This plate is the core of a small racing quadcopter: four arms are clamped against its underside and the electronics stand on top. We build 300 a year.

Datum is the centre, with the nose toward -y. M3 screws come up through the arms at (±20.5, ±20.5) and (±10, ±10). Each needs a fixed thread here, since nobody can reach a nut under the electronics. Four 5 mm posts stand on top at (±12, -23.5) and (±10.5, 25.5), each held by an M3 screw from below. The arms run out along the diagonals and are supported to 33.5 mm from the centre. At full thrust each presses up there with about 55 N.

Motor and battery wires pass close by, so an insulating plate is preferred. Keep it light and cheap.

The plate needs eight fixed threads, four post seats and stiff ears over the arms, at low weight and without conducting. I rout it from 2 mm phenolic laminate, which insulates and costs far less than carbon sheet.

The threads are bought M3 press nuts in 4.2 mm holes. They go in from above, so that a screw from below pulls the flange onto the plate. The holes stay square-edged to let the whole flange bear. At each outer screw the ear is a 4.5 mm round, which ends at the 33.5 mm the arm needs and leaves 2.4 mm round the hole.

Between the ears the sides draw in to a 30 mm waist. The rear posts stand on 4 mm rounds, the front ones on larger 10 mm rounds. Post holes are 3.2 mm, close clearance on M3. Three round windows of 11, 10 and 8 mm on the centre line take out weight. All inside corners are round, as the cutter leaves them.

CAD program (FreeCAD, mm):

```python
"""Mid plate."""

import math
import FreeCAD as App
import Part
from FreeCAD import Vector

PLATE_T = 2
ARM_ANGLES = (315, 225, 135, 45)  # front left, front right, rear right, rear left
STACK_PITCH = 20  # 20 x 20 M3 flight controller and speed controller standard
STACK_R = STACK_PITCH / math.sqrt(2)
CLAMP_R = 29
FRONT_POST = (12, -23.5)
REAR_POST = (10.5, 25.5)
POSTS = [(side * x, y) for x, y in (FRONT_POST, REAR_POST) for side in (1, -1)]
PLATE_HOLE_D = 3.2  # ISO 273 close clearance on M3
EAR_R = 4.5
WAIST_W, WAIST_R = 30, 10
LAND_R = 4  # round each rear standoff
MID_NOSE = (9.5, -17.2, 10)  # the round in front of each front standoff
MID_FRONT_R, MID_REAR_R, MID_NOTCH_R = 16, 28, 6
MID_WINDOWS = ((0, 11), (18.5, 10), (-18.5, 8))  # y, diameter
NUT_HOLE_D = 4.2


def polar(r, angle, x=0, y=0):
    return x + r * math.cos(math.radians(angle)), y + r * math.sin(math.radians(angle))


STACK_HOLES = [polar(STACK_R, a) for a in ARM_ANGLES]
CLAMP_HOLES = [polar(CLAMP_R, a) for a in ARM_ANGLES]


def hollow(a, b, r):
    """The concave round of radius r that touches the rounds a and b. A round is (x, y, radius), negative if concave."""
    reach_a, reach_b, span = a[2] + r, b[2] + r, math.dist(a[:2], b[:2])
    turn = math.acos((reach_a**2 + span**2 - reach_b**2) / (2 * reach_a * span))
    return *polar(reach_a, math.degrees(math.atan2(b[1] - a[1], b[0] - a[0]) - turn), *a[:2]), -r


def mirrored(rounds):
    return [(-x, y, r) for x, y, r in reversed(rounds)]


def outline(rounds):
    """The face whose edge runs anticlockwise over these rounds and their common tangents."""
    normals = []
    for a, b in zip(rounds, rounds[1:] + rounds[:1]):
        lean = round((a[2] - b[2]) / math.dist(a[:2], b[:2]), 12)
        normals.append(math.degrees(math.atan2(b[1] - a[1], b[0] - a[0]) - math.acos(lean)))
    edges = []
    for k, (x, y, r) in enumerate(rounds):
        enter, leave, after = normals[k - 1], normals[k], rounds[(k + 1) % len(rounds)]
        sweep = (leave - enter) % (360 if r > 0 else -360)
        arc = [Vector(*polar(r, enter + share * sweep, x, y), 0) for share in (0, 0.5, 1)]
        edges.append(Part.Arc(*arc).toShape())
        tangent = polar(r, leave, x, y), polar(after[2], leave, *after[:2])
        if math.dist(*tangent) > 1e-4:
            edges.append(Part.LineSegment(*[Vector(*p, 0) for p in tangent]).toShape())
    return Part.Face(Part.Wire(edges))


def flank():
    """The rounds of the plate's left side: front ear, waist, rear ear."""
    x = WAIST_W / 2 + WAIST_R
    y = x - (EAR_R + WAIST_R) * math.sqrt(2)
    return [(*CLAMP_HOLES[0], EAR_R), (x, -y, -WAIST_R), (x, y, -WAIST_R), (*CLAMP_HOLES[3], EAR_R)]


def symmetric(side, front_r, rear_r):
    """A plate from the rounds of its left side, with a concave front and rear edge."""
    other = mirrored(side)
    return outline(side + [hollow(side[-1], other[0], rear_r)] + other + [hollow(other[-1], side[0], front_r)])


def mid_outline():
    rear, ears = (*REAR_POST, LAND_R), flank()
    side = [MID_NOSE, hollow(MID_NOSE, ears[0], MID_NOTCH_R), *ears, hollow(ears[-1], rear, MID_NOTCH_R), rear]
    return symmetric(side, MID_FRONT_R, MID_REAR_R)


def hole(x, y, d):
    return Part.makeCylinder(d / 2, PLATE_T + 2, Vector(x, y, -1))


plate = mid_outline().extrude(Vector(0, 0, PLATE_T))
holes = [hole(0, y, d) for y, d in MID_WINDOWS]
holes += [hole(x, y, PLATE_HOLE_D) for x, y in POSTS]
# square-edged, so that the whole flange bears; the lead-in is on the nut
holes += [hole(x, y, NUT_HOLE_D) for x, y in STACK_HOLES + CLAMP_HOLES]

result = plate.cut(holes)
Part.show(result)
```
